A welding robot's process hose climbs behind the arm, crosses over the elbow and hangs down toward the welding head. This part leads it over the top.

- The hose is 34.5 mm outside. It carries a laser fibre that may not bend below 100 mm radius.
- The fibre's plug is stiff, 44 mm across and 110 mm long, and must pass through, because it can't be taken off the fibre.
- Both mouths must point at least 45° below level. Each takes a slit rubber bush with an 8 mm deep spigot, which grips the hose.
- Support is a steel post of Ø25 x 2 mm, standing under the middle of the crown.
- The hose pulls and swings at both mouths as the arm moves.
- Indoor, with welding spatter. 300 a year.

The plug and the fibre set the two main sizes. I take a 60 x 2 mm tube, whose 56 mm bore is 12 mm wider than the plug. It is bent to a 130 mm radius on its axis. The plug passes the bend too: even a full cylinder of 44 x 110 mm, lying against the inner wall at 102 mm, reaches out to √(146² + 55²) = 156 mm, and the outer wall stands at 158 mm. Even if the hose lies against the inner wall, its own axis stays at 130 - 10.75 = 119 mm.

The bend turns through 104°, so each mouth points 52° below level. A straight length of 12 mm follows at each end, because the bush's 8 mm spigot needs a round, straight seat.

S235 tube welds to the post, and its 2 mm wall matches the post's. One bend in a bought tube suits this volume. At 130 / 60 = 2.2 diameters and with so thin a wall, it needs a mandrel as well as a bending die, or the tube flattens and wrinkles. The die can't grip a 12 mm end, so the tube is bent with longer ends, which are then sawn to length. Spatter doesn't harm it, and it is painted after welding.

CAD program (CadQuery, mm):

```python
"""Hose guide."""

import math
import cadquery as cq

GUIDE_D, GUIDE_WALL = 60, 2  # its bore passes the fibre's plug
GUIDE_R = 130
GUIDE_ANGLE = 104
GUIDE_LEG = 12


def guide_end(side, out=0):
    """A point (x, z) on the guide's axis beyond the end of its arc, and the way out."""
    a = math.radians(GUIDE_ANGLE / 2)
    way = (side * math.cos(a), -math.sin(a))
    x = side * GUIDE_R * math.sin(a) + way[0] * out
    z = GUIDE_R * (math.cos(a) - 1) + way[1] * out
    return (x, z), way


d = GUIDE_D
bore = GUIDE_D - 2 * GUIDE_WALL

path = (
    cq.Workplane("XZ")
    .moveTo(*guide_end(-1, GUIDE_LEG)[0])
    .lineTo(*guide_end(-1)[0])
    .threePointArc((0, 0), guide_end(1)[0])
    .lineTo(*guide_end(1, GUIDE_LEG)[0])
    .wire()
)

(x, z), (way_x, way_z) = guide_end(-1, GUIDE_LEG)
tube = (
    cq.Workplane(cq.Plane(origin=(x, 0, z), xDir=(0, 1, 0), normal=(way_x, 0, way_z)))
    .circle(d / 2)
    .circle(bore / 2)
    .sweep(path)
)

result = tube
```
